Litter flies through a mouth in a sweeper's steel bulkhead and must land in bins, not in the gap ahead of them. Design the piece that bridges that gap. The bins stand in a hopper that slides straight back out of the machine, so nothing may catch.

Measure back from the bulkhead's rear face and up from the mouth's lower edge. The mouth is 410 mm wide and 84 high, with 2 mm corners. The hopper's front wall lies 8 to 13 mm back. Its opening is 422 mm wide and runs from 6 mm below the datum to 84 above.

The bins' front edges are 41 mm back and 8 mm below the datum. From 73 mm back their sides stand higher. Wet grit wears everything here. 100 a year.

A trough open at the top is enough, since litter falls and the hopper slides away along its length. It is 2 mm S235, laser cut, bent twice and welded to the bulkhead, whose coating it shares.

Inside, it is 410 mm wide with its floor level with the mouth's lower edge and the same 2 mm corners, so no step catches litter. Outside, it is 414 mm wide. That leaves 4 mm to the hopper's opening at each side and 4 mm below. The sides are 78 mm high and stop 6 mm short of the opening's top.

The length is 61 mm. It overlaps the bins' front edges by 20 mm, passes 6 mm above them, and stops 12 mm before the higher sides begin.

The model, in CadQuery:

```python
"""Spout. Reaches through the hopper's opening and over the fronts of the bins; the hopper leaves it behind as it slides out.
Drawn at its place in the machine, x to the rear and z up: the bulkhead's rear face is at x = 1184, the mouth's lower edge at z = 353."""

import cadquery as cq

BEND_R = {1.5: 2, 2: 2, 3: 4, 4: 5, 6: 8}  # inside bend radius by thickness
TUBE = 40
OUTRIGGER_X = (230, 460, 860, 1162, 1560)
THIN = 2
BULKHEAD_X = OUTRIGGER_X[3] + TUBE / 2
MOUTH = (410, 84, 395)  # width, height, middle
MOUTH_SILL = MOUTH[2] - MOUTH[1] / 2
SPOUT_END = 1245
SPOUT_ROOM = 6


def trough(width, bottom, radius):
    """A block from the bulkhead to the spout's end, with its two lower long edges rounded."""
    start = BULKHEAD_X + THIN
    top = MOUTH_SILL + MOUTH[1] - SPOUT_ROOM
    return (
        cq.Workplane("XY", origin=(start, 0, bottom))
        .box(SPOUT_END - start, width, top - bottom, centered=(False, True, False))
        .edges("|X and <Z")
        .fillet(radius)
    )


spout = trough(MOUTH[0] + 2 * THIN, MOUTH_SILL - THIN, BEND_R[THIN] + THIN).cut(
    trough(MOUTH[0], MOUTH_SILL, BEND_R[THIN])
)

result = spout
```
